The robot's battery slides in from the rear along a painted steel floor. One part should hold it in place and also serve to pull it out.

From the battery's middle on the floor, rearward positive: the pack is 300 long, 190 wide, 118 high and weighs 9.2 kg. Its plug sticks out of the rear face, 52 to 68 mm to one side. On top lies a rubber pad, 50 wide, pressed to 2.7 mm. Two rubber buffers hang from the frame above, their undersides 123 mm over the floor, at −107 and +138. Two M4 nuts sit in the floor at +314, 18 mm to each side. The floor is open from +188 to +298, 70 mm to each side, and ends at +335, behind a removable cover.

Friction on the floor is about 0.4. A technician pulls with one hand, perhaps in gloves. One per robot, 200 robots a year.

Pulling the pack takes 9.2 kg × 9.81 × 0.4 = 36 N, and holding it down needs only contact with the buffers. A single bent strip does both.

I cut it from 2 mm DC01, 60 wide, which passes beside the plug. It hooks 66 mm down the pack's front, runs over the pad, drops down the rear face and continues along the floor as a tail. Its top lies at 122.7, so the buffers stop the pack from jumping. The legs leave 1 mm at each end of the pack.

The pull bends the rear leg's top with 36 N × 120 mm = 4.3 N m. Over 40 mm³ that is 108 MPa, below the 140 that DC01 yields at. Sheet of 1.5 mm would reach 193 and bend.

The tail ends at +324 with two screw holes. Ahead of them a 30 × 44 opening with round corners takes two fingers, or one in a thick glove, which is enough for 36 N. A bare hand may pull on its cut edges, and left square they could cut the fingers: they are chamfered by 0.5 mm on both sides before the strip is bent, which leaves 1 mm of the sheet's thickness between the chamfers.

The model, in CadQuery:

```python
"""Battery strap. Hooks over the pack and runs under two buffers; its tail is the handle that draws the pack out, and is screwed down behind the door."""

import cadquery as cq

BATTERY_X = 62
BATTERY = (300, 190, 118)
PAD_FITTED = 2.7
STRAP_W, STRAP_T, STRAP_HOOK, STRAP_GRIP_X, STRAP_END, STRAP_END_R = 60, 2, 70, 340, 386, 5
STRAP_SCREWS = [(STRAP_END - 10, y) for y in (-18, 18)]
GRIP_BREAK = 0.5  # on the opening's cut edges, where a bare hand may pull; done before bending
CLEAR = {3: 3.4, 4: 4.5, 5: 5.5, 6: 6.6, 8: 9}  # clearance holes, ISO 273

leg, top, foot = BATTERY[0] / 2 + 1 + STRAP_T / 2, BATTERY[2] + PAD_FITTED + STRAP_T / 2, STRAP_T / 2
half = STRAP_T / 2
inner, outer = STRAP_T, 2 * STRAP_T  # bend radii
tail = STRAP_END - BATTERY_X
grip_x = STRAP_GRIP_X - BATTERY_X

strap = (
    cq.Workplane("XZ")
    .moveTo(-leg - half, top - STRAP_HOOK)
    .lineTo(-leg - half, top + half - outer)
    .tangentArcPoint((outer, outer))
    .lineTo(leg + half - outer, top + half)
    .tangentArcPoint((outer, -outer))
    .lineTo(leg + half, foot + half + inner)
    .tangentArcPoint((inner, -inner))
    .lineTo(tail, foot + half)
    .lineTo(tail, foot - half)
    .lineTo(leg - half + outer, foot - half)
    .tangentArcPoint((-outer, outer))
    .lineTo(leg - half, top - half - inner)
    .tangentArcPoint((-inner, inner))
    .lineTo(-leg + half + inner, top - half)
    .tangentArcPoint((-inner, -inner))
    .lineTo(-leg + half, top - STRAP_HOOK)
    .close()
    .extrude(STRAP_W / 2, both=True)
    .edges("|Z")
    .edges(">X")
    .fillet(STRAP_END_R)
)

grip = (
    cq.Workplane("XY", origin=(grip_x, 0, 0))
    .box(30, STRAP_W - 16, STRAP_T, centered=(True, True, False))
    .edges("|Z")
    .fillet(10)
)
screws = (
    cq.Workplane("XY")
    .pushPoints([(x - BATTERY_X, y) for x, y in STRAP_SCREWS])
    .circle(CLEAR[4] / 2)
    .extrude(STRAP_T)
)
strap = strap.cut(grip).cut(screws)

# the opening's rims, not the screw holes'
around_grip = cq.selectors.BoxSelector(
    (grip_x - 16, -STRAP_W / 2 + 7, -1), (grip_x + 16, STRAP_W / 2 - 7, STRAP_T + 1), boundingbox=True
)
strap = strap.edges(around_grip).edges("not |Z").chamfer(GRIP_BREAK)

result = strap
```
